Lower front suspension arm for a light four-wheeled vehicle. One design should serve left and right, 200 a year.

- Datum: the pivot's axis, in the axle's plane. "Out" runs along the arm, "ahead" toward the front.
- Pivot: between two plates whose facing sides are 47 mm ahead and 97 mm behind. Where the arm swings, the plates reach only 20 mm out. A 1 mm bush flange and about 2 mm of shims go at each end. M10 screws clamp an 18 mm journal to each end of the arm.
- Wheel's ball joint: 211 mm out, 10 ahead. Press-in housing, 28 mm, with a flange underneath.
- Damper's eye: 150 out, 33 ahead, 24 mm wide and 28 mm across. The damper leans inboard, about 40 degrees from square to the arm. Its M10 bolt runs fore and aft, with a sliding sleeve, 14 x 15 mm, under its head.
- Load: 2 kN upward at the ball in a bump; 0.9 kN rearward in braking.
- Wet, gritty surroundings.

Braking pulls the ball back with 0.9 kN at 211 mm. The arm therefore spreads to 138 mm at the pivot. Its bushes sit in the plates, 152 mm apart, and hold this with about 1.25 kN each.

I mill it from 20 mm 6061-T6. The blank is laser-cut with stock, and two 6.6 mm holes hold it on the fixture. Every feature is symmetrical about mid-thickness, so the arm turns over for the other side.

The damper's eye sits in a window 26 mm wide, 2 mm more than the eye. The window reaches 36 mm inboard of the bolt, where the damper leans, but only 18 outboard. The front cheek is 12 mm thick and bored 14 for the sleeve, which stands 1 mm proud. The bolt, threaded into the metal behind, clamps the eye without bending the cheek.

A bump bends the arm most at that bolt: 2 kN x 61 mm = 122 N m. The 60 mm of metal behind the window takes it at about 32 MPa. Some 8 mm surrounds the ball's housing, and a second window saves weight.

The model, in CadQuery:

```python
"""Lower wishbone. Its origin is on the pivot's axis, in the axle's plane and at mid-thickness; x runs out along the arm and y to the rear. The damper's eye lies in a window, and its bolt clamps it through a sleeve that slides in the front cheek."""

import math
import cadquery as cq

PLATE_T, BULKHEAD_Y = 8, (-55, 97)  # front faces of the two bulkheads
# The pivot's and the ball's places in the vehicle: x from its middle, y behind the axle (the ball's only), z from the ground
LOWER_PIVOT = (90, 160)
LOWER_BALL = (299, -10, 130)
ARM_T = 20
SHIM_PACK, END_PLAY, EYE_GAP, EYE_SLEEVE = (18, 25, 2), 0.2, 2, (14, 15)  # the sleeve's seat and length
LOWER_ARM = (LOWER_BALL[0] - LOWER_PIVOT[0], LOWER_BALL[2] - LOWER_PIVOT[1])
EYE_W = 24
EYE_REACH = 150
EYE_Y = BULKHEAD_Y[0] + PLATE_T + EYE_GAP + EYE_W / 2
PITCH = {3: 0.5, 4: 0.7, 5: 0.8, 6: 1, 8: 1.25, 10: 1.5, 12: 1.75, 16: 2}
TAP_DRILL = {3: 2.5, 4: 3.3, 5: 4.2, 6: 5, 8: 6.8, 10: 8.5, 12: 10.2}
CLEAR = {3: 3.4, 4: 4.5, 5: 5.5, 6: 6.6, 8: 9, 10: 11}
POINT = 0.182  # height of a 140 degree drill's point, per mm of diameter


def panel(x0, x1, y0, y1, r):
    return [(x0, y0, r), (x1, y0, r), (x1, y1, r), (x0, y1, r)]


def pad(corners, thickness, z=0):
    """Extrudes an outline upward from height z; its corners are (x, y, radius)."""
    body = cq.Workplane("XY", origin=(0, 0, z)).polyline([(x, y) for x, y, _ in corners]).close().extrude(thickness)
    for x, y, r in corners:
        body = body.edges(cq.selectors.NearestToPointSelector((x, y, z + thickness / 2))).fillet(r)
    return body


def tapped(point, way, m, depth):
    """A tapped blind hole along y (way is 1 or -1), with its drill's point; the tapping drill goes further."""
    r, end = TAP_DRILL[m] / 2, depth + math.ceil(2 * PITCH[m])
    section = [(0, 0), (m / 2, 0), (m / 2, depth), (r, depth), (r, end), (0, end + 2 * r * POINT)]
    return (
        cq.Workplane("XY", origin=point)
        .polyline([(x, way * y) for x, y in section])
        .close()
        .revolve(360, (0, 0), (0, 1))
    )


LOAD_SEAT = 28
WISHBONE_HOLES = [(0, -5), (0, 55)]  # for the fixture
ARM_INSET = 1 + SHIM_PACK[2] + END_PLAY / 2  # a bush's flange, the shims and half the play
ARM_Y = (BULKHEAD_Y[0] + PLATE_T + ARM_INSET, BULKHEAD_Y[1] - ARM_INSET)
PIVOT_THREADS = [((0, ARM_Y[0], 0), 1, 10, 20), ((0, ARM_Y[1], 0), -1, 10, 20)]
LOWER_THREADS = [*PIVOT_THREADS, ((EYE_REACH, EYE_Y + EYE_W / 2, 0), 1, 10, 20)]
CHEEK_T, LOWER_NOSE = 12, (math.hypot(*LOWER_ARM), LOWER_BALL[1])
CHEEK_Y = EYE_Y - EYE_W / 2 - EYE_GAP - CHEEK_T
EYE_WINDOW = panel(EYE_REACH - 36, EYE_REACH + 18, CHEEK_Y + CHEEK_T, EYE_Y + EYE_W / 2, 7)

x, y = LOWER_NOSE
arm = pad([(-12, ARM_Y[0], 3), (EYE_REACH - 70, ARM_Y[0], 20), (EYE_REACH - 42, CHEEK_Y, 20), (EYE_REACH + 20, CHEEK_Y, 15),
           (x + 50, y + 3, 22), (16, ARM_Y[1], 10), (-12, ARM_Y[1], 3)], ARM_T, -ARM_T / 2)
opening = pad([(14, ARM_Y[0] + 18, 8), (EYE_REACH - 55, ARM_Y[0] + 18, 8), (EYE_REACH - 55, 36, 8), (14, ARM_Y[1] - 20, 8)], ARM_T, -ARM_T / 2)
sleeve_bore = cq.Workplane("XZ", origin=(EYE_REACH, CHEEK_Y, 0)).circle(EYE_SLEEVE[0] / 2).extrude(-CHEEK_T)

part = (
    arm.cut(opening)
    .cut(pad(EYE_WINDOW, ARM_T, -ARM_T / 2))
    .faces(">Z").workplane(origin=(0, 0, 0)).pushPoints([LOWER_NOSE]).hole(LOAD_SEAT)
    .faces(">Z").workplane(origin=(0, 0, 0)).pushPoints(WISHBONE_HOLES).hole(CLEAR[6])
    .cut(sleeve_bore)
)
for thread in LOWER_THREADS:
    part = part.cut(tapped(*thread))

result = part
```
